A robotic mower's nose rolls on two casters. Each wheel consists of two identical pieces that meet at its middle plane; design that piece.

The axle is a 7.94 mm steel rod. On one side it ends 22 mm from the middle plane, and on the other it stays straight for 24 mm before it bends up. Above the wheel the rod passes 46 mm from the axle's centre. Each piece holds one sealed 688 bearing (8 x 16 x 5), and a push-on clip 15.4 mm across sits on the rod outside it. Four tapping screws 2.9 x 9.5 mm, with heads 5.5 mm across, join the two pieces.

A wheel carries 18 N at 0.5 m/s, must roll over a 20 mm path edge, and now and then hits a kerb with 250 N. Mud, sand and wet grass are normal. At four pieces a mower we need 400,000 a year.

Rolling over an edge favours the largest wheel that fits. The rod leaves 46 mm above the axle, so the radius is 45 mm. The push over a 20 mm edge is then 18 N x tan 56° = 27 N. Each piece is 23 mm wide, with a rounded shoulder that does not cut the turf.

PA6 takes kerb knocks and sand without cracking. The piece is hollow, open at the middle plane, with a 3 mm rim, so one straight core forms the inside.

The bearing sits from 12 to 17 mm off the middle plane, in a seat 0.08 mm tight. That leaves a recess in which the clip and the rod's end stay inside the wheel's width. PA6 grows by about 0.7% in damp air, here 0.11 mm, and by about 2.5% when soaked through, here 0.4 mm, so the seat's grip goes in use. Its shoulder on the inside and the clip on the outside then keep the bearing from coming out, but with up to 0.3 mm of play its outer ring creeps round in the seat, where sand can wear it. A run in wet sand must show how fast.

The wheel's radius grows too, by 0.3 mm in damp air and by 1.1 mm when soaked through, and the rod is only 1 mm away. As drawn, a soaked wheel therefore rubs on the rod. CASTER_R must come down to 43.5 mm, which leaves over 1 mm even then and raises the push over the edge only to 28 N.

On a 20 mm radius lie two screw holes and, a quarter turn on, two pilots. Two identical pieces, face to face, therefore screw into each other from both sides.

The part in FreeCAD (millimetres):

```python
"""Caster half."""

import math
import FreeCAD as App
import Part
from FreeCAD import Vector

WALL = 3.0  # thickness of the rim
RIB_DRAFT, BOSS_DRAFT = math.tan(math.radians(0.6)), math.tan(math.radians(1.5))
SMALL_PILOT = 2.3
SMALL_CLEAR = 3.3
SMALL_BOSS = 6.2
CASTER_R = 45
CASTER_W = 46
CASTER_SCREW_R = 20
CASTER_RECESS = 17


def polar(r, degrees):
    return r * math.cos(math.radians(degrees)), r * math.sin(math.radians(degrees))


def outline(corners):
    """A closed outline through corners (r, z, corner radius)."""
    points = [Vector(c[0], 0, c[1]) for c in corners]
    runs = []
    for k, (p, corner) in enumerate(zip(points, corners)):
        if len(corner) < 3:
            runs.append([p])
            continue
        u = (p - points[k - 1]).normalize()
        v = (points[(k + 1) % len(points)] - p).normalize()
        turn = u.getAngle(v)
        r = corner[2]
        reach = r * math.tan(turn / 2)
        middle = p + (v - u).normalize() * (r * (1 / math.cos(turn / 2) - 1))
        runs.append([p - u * reach, middle, p + v * reach])
    edges = []
    for run, following in zip(runs, runs[1:] + runs[:1]):
        if len(run) > 1:
            edges.append(Part.Arc(*run).toShape())
        edges.append(Part.LineSegment(run[-1], following[0]).toShape())
    return Part.Wire(edges)


def post(at, d, z0, z1, draft=RIB_DRAFT):
    """A round post or hole, d across where it starts; with draft it narrows on the way."""
    base, length = Vector(at[0], at[1], z0), z1 - z0
    if draft:
        return Part.makeCone(d / 2, d / 2 - draft * length, length, base)
    return Part.makeCylinder(d / 2, length, base)


def turned(profile):
    """A section (r, z, corner radius), revolved about z."""
    return Part.Face(outline(profile)).revolve(Vector(0, 0, 0), Vector(0, 0, 1), 360)


half, z = CASTER_W / 2, CASTER_RECESS
through, blind = ([polar(CASTER_SCREW_R, a + b) for b in (0, 180)] for a in (0, 90))

room = turned([(10.2, 0), (CASTER_R - WALL, 0), (CASTER_R - WALL - 1, half - 2.6, 5), (16.45, half - 2.6), (16.3, z - 2.4), (10.65, z - 2.4)])
room = room.cut(
    [post(at, 9.6, 0, half, -BOSS_DRAFT) for at in through]
    + [post(at, 9.8, 9, half, -BOSS_DRAFT) for at in blind]
    + [post(at, SMALL_BOSS + 0.4, 0, 9, -BOSS_DRAFT) for at in blind]
).removeSplitter()

wheel = turned([(7, 0), (CASTER_R, 0), (CASTER_R - 1, half, 8), (14, half), (13.7, z), (8.3, z), (7.96, z - 0.5), (7.96, z - 5), (6.8, z - 5)])  # seat of a 688 bearing
wheel = wheel.cut(room)
wheel = wheel.cut(
    [post(at, 5.9, 3, half, -BOSS_DRAFT) for at in through]
    + [post(at, 6, 11.2, half, -BOSS_DRAFT) for at in blind]
)
wheel = wheel.cut(
    [post(at, SMALL_CLEAR, 0, 3, 0) for at in through]
    + [post(at, SMALL_PILOT, 0, 9.2) for at in blind]
)

result = wheel.removeSplitter()
Part.show(result)
```
